This part surrounds a cleaning robot's brush roller, leads its air to the bin and swings to follow the floor. Datum: roller axis at mid-length; x toward the motor, y aft, z up.

- Roller: 38 mm across, 150 long, drawn 12 mm toward the idle end off its drive dog, then removed downward; 0.1 N m.
- Idle end: 5 mm block from x −81, 20.35 mm radius above straight sides.
- Gear case: flat at x 81; its 10.6 mm boss reaches x 72; 2.2 mm tapping screws at (y, z) (8.2, 4.9), (−7.0, −6.5).
- Pivot: y −45, z 21; 4.3 mm forks at x ±33, between 6.2 mm screw posts at x ±42; 6° up, 2° down.
- Stops: x ±58, y −35 to −28, z −3.1; x ±20, y 13 to 17, z 39.1.
- Air bellows: 59.6 × 17.6 mm cuff, centred at z 23.5, y 18.5 to 22.6.
- Floor guard: four 8 mm hooks, x ±69, y ±23.6, catching at z 0.
- 60,000 a year.

One moulding can hold the roller, its drive and the air path in line, so I make it in PC-ABS with two slides: one for the air mouth and one for the drive end. The idle end has no undercut and needs none.

The tunnel has a 20.5 mm radius, 1.5 mm clear of the roller, and a 2 mm wall. It is open below and at the idle end, where the loose block closes it; that lets the roller slide off its drive dog and drop out. The drive end has a fixed wall with bosses up to the gear case. The screws there are 19 mm apart, so 0.1 N m loads them with about 5 N.

A riser lifts the air to a 56 × 14 mm mouth. Its spigot, 1.8 mm thick and 4.2 mm long, fills the bellows' cuff.

The housing hangs from a sloping tongue whose 4 mm pins are moulded on, so no separate shaft is needed. Two pads meet the lower stops, the riser's top meets the upper ones, and four small ledges take the guard's hooks.

The model, in CadQuery:

```python
"""Roller housing. The axes run as in the brief, but the roller's axis lies at y = 4, z = 19."""

import math
import cadquery as cq

THIN = 1.8
DRAFT = 0.6
LEAN = math.tan(math.radians(DRAFT))
ROUND = THIN / 2
PILOT_S = 1.7
BOSS_S = 4.8
SIDES = (1, -1)  # left, right
ROLLER_FIRST, ROLLER_STAGE = (0.6, 13, 47), (0.8, 17, 30)  # module, pinion, wheel
BUSH_D = 7
SPAN = {stage: stage[0] * (stage[1] + stage[2]) / 2 for stage in (ROLLER_FIRST, ROLLER_STAGE)}
ROLLER_L = SPAN[ROLLER_FIRST] + SPAN[ROLLER_STAGE]
ROLLER_FEET = [(ROLLER_L + 1, 9.5), (ROLLER_L + 1, -9.5)]
ROLLER_Y = 4
ROLLER_Z = 19
TUNNEL_R, TUNNEL_WALL, TUNNEL_LOW, TUNNEL_END, ROLLER_CASE_X, ROLLER_TILT = 20.5, 2, 5, 76, 81, 53
FLOAT_Y = -41
FLOAT_Z = 40
FLOAT_PIN = 4
FLOAT_X = 33
CAP_X = 42
MOUTH_HALF, MOUTH_LOW, MOUTH_HIGH, RISER_Y, RISER_TOP, SPIGOT_Y = 28, 35.5, 49.5, 22.3, 51.5, 26.5
MOUTH_Z = (MOUTH_LOW + MOUTH_HIGH) / 2
LATCH_X = 69
REST_X = 58
REST_Z = 16.5


def polar(radius, angle, centre=(0, 0)):
    return centre[0] + radius * math.cos(math.radians(angle)), centre[1] + radius * math.sin(math.radians(angle))


ROLLER_MOTOR = polar(ROLLER_L, 180 - ROLLER_TILT, (ROLLER_Y, ROLLER_Z))
ROLL = cq.Plane((ROLLER_CASE_X, *ROLLER_MOTOR), (0, *polar(1, -ROLLER_TILT)), (1, 0, 0))
HOOK_W = 8
HOOK_GAP = 0.35
GUARD_HOOKS = [
    (x * LATCH_X, ROLLER_Y + s * (TUNNEL_R + TUNNEL_WALL + 1.1 - (2 + HOOK_GAP) / 2)) for s in SIDES for x in SIDES
]


def pad(x0, y0, x1, y1, z0, z1):
    """A rectangular block from z0 up to z1, narrowing toward z1 by the draft."""
    return (
        cq.Workplane("XY", origin=((x0 + x1) / 2, (y0 + y1) / 2, z0))
        .rect(x1 - x0, y1 - y0)
        .extrude(z1 - z0, taper=DRAFT)
    )


def across(section, x0, x1):
    """Extrudes a section (y, z) along x."""
    return cq.Workplane("YZ", origin=(x0, 0, 0)).polyline(section).close().extrude(x1 - x0)


def boss(spots, d, root, tip):
    """Round bosses along x, d across at the tip and wider at the root."""
    return (
        cq.Workplane("YZ", origin=(root, 0, 0))
        .pushPoints(spots)
        .circle(d / 2 + LEAN * (tip - root))
        .extrude(tip - root, taper=DRAFT)
    )


def holes(spots, d, x0, x1):
    return cq.Workplane("YZ", origin=(x0, 0, 0)).pushPoints(spots).circle(d / 2).extrude(x1 - x0)


def tunnel(grow, x0, x1, low=TUNNEL_LOW, flare=0.15):
    r = TUNNEL_R + grow
    return (
        cq.Workplane("YZ", origin=(x0, 0, 0))
        .moveTo(ROLLER_Y - r, ROLLER_Z)
        .threePointArc((ROLLER_Y, ROLLER_Z + r), (ROLLER_Y + r, ROLLER_Z))
        .lineTo(ROLLER_Y + r + flare, low)
        .lineTo(ROLLER_Y - r - flare, low)
        .close()
        .extrude(x1 - x0)
    )


def mouth_outline(grow=0):
    return (
        cq.Sketch()
        .rect(2 * (MOUTH_HALF + grow), MOUTH_HIGH - MOUTH_LOW + 2 * grow)
        .vertices()
        .fillet(2 + grow)
    )


# the passage that rises from the tunnel to the mouth
mouth_throat = pad(
    -MOUTH_HALF - 0.5, ROLLER_Y, MOUTH_HALF + 0.5, RISER_Y - 1.7, ROLLER_Z + 1, MOUTH_HIGH
).cut(across([(ROLLER_Y - 1, 38), (RISER_Y - 2.3, MOUTH_HIGH), (RISER_Y - 2.3, 60), (ROLLER_Y - 1, 60)], -40, 40))

mouth_bore = (
    cq.Workplane("XZ", origin=(0, SPIGOT_Y, MOUTH_Z))
    .placeSketch(mouth_outline())
    .extrude(SPIGOT_Y - RISER_Y + 2.6, taper=1)
)

front = ROLLER_Y - TUNNEL_R - TUNNEL_WALL
feet = [ROLL.toWorldCoords(foot).toTuple()[1:] for foot in ROLLER_FEET]

# the riser, and the spigot for the bellows
spigot = (
    cq.Workplane(cq.Plane((0, RISER_Y, MOUTH_Z), (-1, 0, 0), (0, 1, 0)))
    .placeSketch(mouth_outline(THIN))
    .extrude(SPIGOT_Y - RISER_Y, taper=1)
)
duct = (
    pad(-MOUTH_HALF - 2.6, ROLLER_Y - 3, MOUTH_HALF + 2.6, RISER_Y + 1, ROLLER_Z + 1, RISER_TOP)
    .cut(across([(ROLLER_Y - 4, 38.35), (RISER_Y - 2.6, RISER_TOP), (RISER_Y - 2.6, 60), (ROLLER_Y - 4, 60)], -40, 40))
    .cut(across([(RISER_Y, ROLLER_Z), (50, ROLLER_Z), (50, 60), (RISER_Y, 60)], -40, 40))
    .union(spigot)
)

room = (
    tunnel(0, -ROLLER_CASE_X - 1, TUNNEL_END + 1, TUNNEL_LOW - 1, 0.17)
    .intersect(pad(-100, -40, TUNNEL_END + 0.2, 50, TUNNEL_LOW - 1, 45))
    .faces(">X")
    .edges("not <Z")
    .fillet(ROUND)
)

# the tongue that the housing hangs by, its trunnions, rests and the guard's ledges
tongue = across(
    [
        (front + 1, ROLLER_Z - 2.7),
        (front + 1, ROLLER_Z + 0.7),
        (FLOAT_Y + 0.8, FLOAT_Z + 0.9),
        (FLOAT_Y - 0.9, FLOAT_Z - 0.9),
    ],
    2 - FLOAT_X,
    FLOAT_X - 2,
)
trunnions = holes([(FLOAT_Y, FLOAT_Z)], FLOAT_PIN, 3.3 - CAP_X, CAP_X - 3.3)
rests = (
    cq.Workplane("XY", origin=(0, 0, REST_Z))
    .pushPoints([(s * REST_X, ROLLER_Y - 32) for s in SIDES])
    .box(10, front + 1 - (ROLLER_Y - 32), ROLLER_Z - REST_Z, centered=(True, False, False))
    .edges("|Z")
    .fillet(1)
)
ledges = (
    cq.Workplane("XY", origin=(0, 0, ROLLER_Z - 2))
    .pushPoints(GUARD_HOOKS)
    .box(HOOK_W + 2, 2 - HOOK_GAP, 2, centered=(True, True, False))
)

housing = (
    tunnel(TUNNEL_WALL, -ROLLER_CASE_X, TUNNEL_END + TUNNEL_WALL, flare=-0.15)
    .union(duct)
    .union(tongue)
    .edges(cq.selectors.BoxSelector((-1, front - 0.5, ROLLER_Z - 3), (1, front + 0.5, ROLLER_Z + 3)))
    .fillet(ROUND)
    .union(trunnions)
    .union(rests)
    .union(ledges)
    .union(boss(feet, BOSS_S, TUNNEL_END + 1, ROLLER_CASE_X))
    .union(boss([(ROLLER_Y, ROLLER_Z)], BUSH_D + 7.5, TUNNEL_END + 1, ROLLER_CASE_X))
    .cut(room)
    .cut(mouth_throat)
    .cut(mouth_bore)
    .cut(holes([(ROLLER_Y, ROLLER_Z)], BUSH_D + 3.9, TUNNEL_END - 1, ROLLER_CASE_X))
    .cut(holes(feet, PILOT_S, TUNNEL_END - 1, ROLLER_CASE_X))
)

result = housing
```
